We need the fixed cage of a ball lock, the part that enters a robot's tool and carries its pull of up to 15 kN. Heights are from its seat on the housing: a 107.5 mm register centres it for the first 4 mm, twelve M6 screws sit on a 97.6 mm circle, and the tool's face passes at 12 mm and must not touch it. Six 14.288 mm balls at 24.5 mm start flush, 30.96 mm from the axis, and are pushed to 35.2 mm by a 56.12 mm cam that needs guiding below them, but must stay captive. It also closes an 85 mm cylinder mouth at 7 bar against an 85 × 1.5 O-ring, lets a 15.94 mm stem through a 16 × 2 O-ring, and stops the piston 1.5 mm below the seat; 1,000 a year, greased, for a million changes.

Balls roll and press on this part a million times, so it is 440C: turned and milled soft, vacuum hardened, then ground on pilot, seat and bore. Inside corners are rounded for the quench.

The cage wall is 10 mm, from 76.2 mm outside to a 56.2 mm bore that guides the cam. Above the balls' centres the bore opens to 58.5 mm, as a lead-in for the cam. The ball holes are 14.5 mm and narrow at 14° to their axis, down to 13.6 mm. That stops a ball at 35.5 mm from the axis, 0.3 mm beyond the cam's furthest push, so the balls stay captive with no tool on.

The flange is 11.7 mm thick, 0.3 mm under the tool's face. The M6 heads reach past its 107 mm rim, so their counterbores open through it. A 5 mm floor holds the stem seal, and its spigot keeps the face O-ring from slipping inward; the air presses that ring outward, against the housing. Six more small holes pass through the flange, all midway between screws. Two of them are 4.6 mm wide: at 9.5° from a screw they would leave only 0.5 mm of wall to its counterbore, which can crack in the quench. At 15° the wall is 5.2 mm.

CAD program (build123d, mm):

```python
"""Male coupling."""

from math import cos, radians, sin, tan
from build123d import *

REGISTER_D = 107.5
RECESS_DEPTH = 12
FACE_SET_BACK = 0.3  # the tool's face bears on the housing, never on this flange
LEAD_IN, EDGE, SMALL_R = 0.6, 0.3, 0.5
RELIEF_D = 85
SPIGOT_D = RELIEF_D - 0.2
SPIGOT_H = 1.5
CLOCK = 24  # the part is turned by this angle on the housing; here its first ball and screw lie on +X
FLANGE_D, FLANGE_H, PILOT_D, PILOT_H = 107, RECESS_DEPTH - FACE_SET_BACK, REGISTER_D - 0.04, 5
PILOT_END = PILOT_H + (PILOT_D - FLANGE_D) / 2
CAGE_D, CAGE_MOUTH, CAGE_TOP, CAGE_CHAMFER, ROOT_R = 76.2, 58.5, RECESS_DEPTH + 25, 2.6, 0.8
CAGE_BORE, FLOOR_T = 56.2, 5  # under the balls the bore guides the cam and takes its side load
FLOOR_TOP = FLOOR_T - SPIGOT_H
STEM_BORE = 16.3
STEM_GROOVE_D = 19.3
STEM_GROOVE_W = 2.6
SCREW_PCD = 97.6
SCREWS = 12
SCREW_HOLE = 6.6
SCREW_CBORE = 10.5
SCREW_CBORE_DEPTH = 6.2
SCREW_GAP = 6
FLANGE_HOLES = [(4.2, 49.8, (15, 105, 195, 285)), (4.6, 48.5, (-45, -15))]  # diameter, radius, angles midway between screws
BALL_D, BALLS, BALL_Z, BALL_HOLE = 14.288, 6, RECESS_DEPTH + 12.5, 14.5
MOUTH_D, LIP_TAPER, BALL_OUT = 13.6, 14, 35.5  # a cone behind each mouth stops the ball at this radius
LIP_R = BALL_OUT + (BALL_D / cos(radians(LIP_TAPER)) - BALL_HOLE) / 2 / tan(radians(LIP_TAPER))
LIP_L = (BALL_HOLE - MOUTH_D) / 2 / tan(radians(LIP_TAPER))


def polar(r, angle):
    return r * cos(radians(angle)), r * sin(radians(angle))


def radial(r, angle, z, aim=None):
    """An upright plane at this place that faces outward, or along aim."""
    aim = angle if aim is None else aim
    return Plane((*polar(r, angle), z), x_dir=polar(1, aim + 90), z_dir=polar(1, aim))


def at_height(z, places):
    return [Pos(x, y, z) for x, y in places]


BALL_ANGLES = [CLOCK + 360 * k / BALLS for k in range(BALLS)]


def corners(sketch, *places):
    return [sketch.vertices().sort_by_distance(place)[0] for place in places]


def screw_seat():
    """A counterbore that opens through the flange's rim, with a round root for the quench."""
    with BuildPart() as seat:
        with BuildSketch():
            Circle(SCREW_CBORE / 2)
            Rectangle(SCREW_CBORE, SCREW_GAP, align=(Align.MIN, Align.CENTER))
        extrude(amount=-SCREW_CBORE_DEPTH)
        fillet(seat.edges().group_by(Axis.Z)[0], SMALL_R)
    return seat.part


def ball_hole():
    """Along z, from where it starts to narrow toward its outer mouth."""
    with BuildPart() as hole:
        with BuildSketch(Plane.XZ):
            Polygon((0, -BALL_D), (BALL_HOLE / 2, -BALL_D), (BALL_HOLE / 2, 0), (MOUTH_D / 2, LIP_L),
                    (MOUTH_D / 2, 2 * LIP_L), (0, 2 * LIP_L), align=None)
        revolve(axis=Axis.Z)
    return hole.part


stem_hole = [(STEM_BORE / 2, FLOOR_TOP), (STEM_BORE / 2, -SPIGOT_H)]
with BuildPart() as coupling:
    with BuildSketch(Plane.XZ) as section:
        Polygon(*stem_hole, (SPIGOT_D / 2, -SPIGOT_H), (SPIGOT_D / 2, 0), (PILOT_D / 2, 0), (PILOT_D / 2, PILOT_H),
                (FLANGE_D / 2, PILOT_END), (FLANGE_D / 2, FLANGE_H), (CAGE_D / 2, FLANGE_H), (CAGE_D / 2, CAGE_TOP),
                (CAGE_MOUTH / 2, CAGE_TOP), (CAGE_BORE / 2, BALL_Z), (CAGE_BORE / 2, FLOOR_TOP), align=None)
        chamfer(corners(section, (CAGE_D / 2, CAGE_TOP)), CAGE_CHAMFER)
        chamfer(corners(section, (PILOT_D / 2, 0)), LEAD_IN)
        chamfer(corners(section, *stem_hole, (SPIGOT_D / 2, -SPIGOT_H)), EDGE)
        fillet(corners(section, (CAGE_D / 2, FLANGE_H)), ROOT_R)
        fillet(corners(section, (CAGE_BORE / 2, FLOOR_TOP), (SPIGOT_D / 2, 0)), SMALL_R)
        with Locations((0, FLOOR_TOP - FLOOR_T / 2)):
            RectangleRounded(STEM_GROOVE_D, STEM_GROOVE_W, SMALL_R, mode=Mode.SUBTRACT)
    revolve(axis=Axis.Z)
    with Locations([radial(LIP_R, angle - CLOCK, BALL_Z) for angle in BALL_ANGLES]):
        add(ball_hole(), mode=Mode.SUBTRACT)

    # Flange
    with Locations((0, 0, FLANGE_H)), PolarLocations(SCREW_PCD / 2, SCREWS):
        Hole(SCREW_HOLE / 2)
        add(screw_seat(), mode=Mode.SUBTRACT)
    for d, r, angles in FLANGE_HOLES:
        with Locations(at_height(FLANGE_H, [polar(r, angle) for angle in angles])):
            Hole(d / 2)

result = coupling.part
```
